- Job: inside a 12 kV vacuum interrupter, keep the electric field off the joint where the ceramic tube meets its metal end cup. One shield stands at each end.
- Test voltages: 42 kV for a minute, 75 kV impulse.
- Heights are from the cup's flat inner floor. The cup is 81 mm wide inside. The ceramic, with a 76 mm bore, begins at 11 mm. A floating arc shield, 70 mm across, begins at 33.5 mm.
- On the axis, a 28 mm stem passes at one end. At the other, a 42 mm bellows stands on the same floor.
- At the stem's end, a flat getter ring of 56 × 46 × 1 mm needs a flat seat inside the shield.
- It goes through a vacuum brazing furnace, then stays below 0.01 Pa for life.
- 3,600 a year, six per breaker.

The shield has to cover a joint 11 mm above the cup's floor without coming near the arc shield. I make it an open cup, 17 mm high. It reaches 6 mm past the joint and stops 16.5 mm short of the arc shield. At 64 mm across, it stays 6 mm clear of the ceramic.

The 44 mm hole passes the bellows with 1 mm all round, so one shape serves both ends. The corner is 3 mm in radius inside, which leaves the floor flat out to 56 mm, just enough for the getter ring.

It carries no load, so 1 mm of 304 stainless will do, and that stands the furnace. At 3,600 a year it is drawn from a laser-cut disc, pierced and trimmed. It is then tumbled, because a burr would concentrate the field in the vacuum. Spot welds hold it in the cup before the interrupter is stacked.

CAD program (CadQuery, mm):

```python
"""End shield. Takes the field off the joint of ceramic and cup. It is spot-welded into the cup on a centring plug before the bottle is stacked."""

import cadquery as cq

SHIELD_T = 1
END_SHIELD_D, END_SHIELD_HOLE, END_SHIELD_H = 64, 44, 17
SHELL_R = 3

outer_r = SHELL_R + SHIELD_T

result = (
    cq.Workplane("XZ")
    .moveTo(END_SHIELD_HOLE / 2, 0)
    .lineTo(END_SHIELD_D / 2 - outer_r, 0)
    .tangentArcPoint((outer_r, outer_r))
    .lineTo(END_SHIELD_D / 2, END_SHIELD_H)
    .lineTo(END_SHIELD_D / 2 - SHIELD_T, END_SHIELD_H)
    .lineTo(END_SHIELD_D / 2 - SHIELD_T, outer_r)
    .tangentArcPoint((-SHELL_R, -SHELL_R))
    .lineTo(END_SHIELD_HOLE / 2, SHIELD_T)
    .close()
    .revolve(360, (0, 0, 0), (0, 1, 0))
)
```
